This is the driving half of a universal joint between a gear motor and a stirring shaft, turning at 450 rpm with 1.6 N m and carrying about 10 N of hanging weight. All heights are above the pivot's axis. The motor's 15 mm shaft comes down to 23.5 mm. It has a 5 x 5 x 20 mm key, centred at 35 mm and standing 2 mm proud, and on the opposite side a dimple 5.2 mm wide and 2.5 mm deep at 32 mm. Below, a link with an 8 mm thick tongue, its nose rounded to 9 mm radius, rocks up to 3° on a 5 x 20 mm hardened pin, which runs through it in a 5.05 mm hole. The motor's boss starts at 54.5 mm, inside a 40 mm hole. We make 300 a year.

Everything is round but the slot and the keyway, so I turn the fork from 304 bar, then mill and ream it, and slot the keyway, as a blind bore can't be broached. The keyway stops at 24 mm, where a plain bore's wall would leave the slotting tool no room to run out. So the bore has a groove 20.5 mm in diameter from 21 to 24 mm up, which clears the keyway's corners by 0.1 mm and still leaves 1.3 mm of wall at the hub's taper. Around the pivot it is a 20 mm ball with an 8.2 mm slot. The slot's root lies 12 mm up, 3 mm clear of the tongue's nose. Each ear is 5.9 mm thick and reamed to 4.97 mm, so the pin sits tight there and the link moves on it.

The bore is 15 mm and 25 mm deep, in a hub that ends 45 mm up. The keyway reaches 9.8 mm from the axis, and 10.1 mm at its corners. They would cut through a 20 mm hub, so the hub widens to 24 mm and leaves 1.9 mm. Opposite, an M5 thread at 32 mm takes a screw whose tip enters the dimple and carries the weight.

CAD program (OpenSCAD, mm):

```openscad
// Upper fork.

$fn = 96;

OUTPUT_D = 15;
KEY_L = 20;
HUB_KEYWAY = 2.3;
HUB_KEYWAY_W = 5.05;
DIMPLE = 2.5;
PIVOT_SEAT = 4.97;
FORK_D = 20;  // forks and link end in a ball about each pivot
FORK_ROOT = 12;
ROOT_R = 3;
FORK_SLOT = 8.2;
UPPER_D = 24;  // its hub, and where that tapers to the fork
UPPER_NECK = [16, 22];
UPPER_L = 45;  // from the pivot
UPPER_BORE = 25;
GROOVE_D = 20.5;  // the slotting tool runs out into it, below the keyway
GROOVE_L = 3;
UPPER_SCREW = 32;
eps = 0.01;

UPPER_TIP = [-(OUTPUT_D / 2 - DIMPLE), 0, UPPER_SCREW];

// Threads through a wall, from the bore outward.
module tap(tip, d, wall) {
    translate(tip)
        rotate([0, -90, 0])
            translate([0, 0, -2])
                cylinder(d = d, h = wall + 4);
}

// A blind hole that ends in the drill's point, down from the origin.
module drilled(d, depth) {
    rotate_extrude()
        polygon([
            [0, -depth - d / 2 / tan(59)],
            [d / 2, -depth],
            [d / 2, eps],
            [0, eps]
        ]);
}

UPPER_HUB = [
    [FORK_D / 2, UPPER_NECK[0]],
    [UPPER_D / 2, UPPER_NECK[1]],
    [UPPER_D / 2, UPPER_L - 0.5],
    [UPPER_D / 2 - 0.5, UPPER_L]
];

// The pivot lies along y at the origin; the hub rises along z.
module fork(outline, screw) {
    r = FORK_D / 2;
    steps = $fn / 4;
    ball = [for (i = [0 : steps]) let (a = -90 + 90 * i / steps) [r * cos(a), r * sin(a)]];
    top = outline[len(outline) - 1][1];

    difference() {
        rotate_extrude()
            polygon(concat(ball, outline, [[0, top]]));

        rotate([90, 0, 90])
            linear_extrude(height = 2 * FORK_D, center = true)
                translate([0, FORK_ROOT - FORK_D])
                    offset(r = ROOT_R)
                        square([FORK_SLOT - 2 * ROOT_R, 2 * FORK_D - 2 * ROOT_R], center = true);

        rotate([90, 0, 0])
            cylinder(d = PIVOT_SEAT, h = 2 * FORK_D, center = true);

        tap(screw, 5, 8);
    }
}

difference() {
    fork(UPPER_HUB, UPPER_TIP);

    translate([0, 0, UPPER_L])
        drilled(OUTPUT_D, UPPER_BORE);

    translate([0, -HUB_KEYWAY_W / 2, UPPER_L - KEY_L - 1])
        cube([OUTPUT_D / 2 + HUB_KEYWAY, HUB_KEYWAY_W, KEY_L + 1 + eps]);

    translate([0, 0, UPPER_L - KEY_L - 1 - GROOVE_L])
        cylinder(d = GROOVE_D, h = GROOVE_L + eps);
}
```
